Needed: 2,000 hinge pins a year for the swinging landing legs of a camera drone.

The leg ends in a fork that straddles a fixed bracket. Measured along the hinge axis from the fork's outer face:
- first cheek from 0 to 6 mm, second from 22 to 28 mm, both bored 6.0 mm;
- between them a bronze bush, 6.0 mm bore and 15.7 mm long, fixed in the bracket.

The leg swings through 70° at each take-off and landing. A hard landing on one end loads the hinge with 770 N across its axis; the 230 N along it pass from the cheeks straight into the bush. Grass, dew and grit are normal. A crew must be able to change a leg in the field without a press.

A plain pin with a head at one end and a clip at the other goes in by hand and comes out with a screwdriver. I turn it from 303 stainless, which needs no coating in wet grass and machines freely.

The shank is 5.94 mm, a sliding fit in cheeks and bush. With 385 N on each cheek, the bending moment at the middle is 385 × (11 − 3.9) = 2,730 N mm. Over a section modulus of 20.6 mm³ that makes 133 MPa, well below the yield of soft 303.

The head is 7.5 mm across and 1.5 mm thick, enough to stop at the 6 mm bore. The groove starts 28.1 mm from it, just outside the 28 mm fork, and is cut to 4 mm for a DIN 6799 clip. Another 1.6 mm of pin backs the groove, and its end is chamfered to find the bush.

The part in CadQuery (millimetres):

```python
"""Pivot pin: z = 0 is the fork's outer face, under the head, and the shank runs through the fork toward -z."""

import cadquery as cq

PIVOT_PIN = [(0, -30.5), (2.57, -30.5), (2.97, -30.1), (2.97, -28.9), (2, -28.9), (2, -28.1), (2.97, -28.1), (2.97, 0), (3.75, 0), (3.75, 1), (3.25, 1.5), (0, 1.5)]  # groove for DIN 6799 4

result = cq.Workplane("XZ").polyline(PIVOT_PIN).close().revolve(360, (0, 0), (0, 1))
```
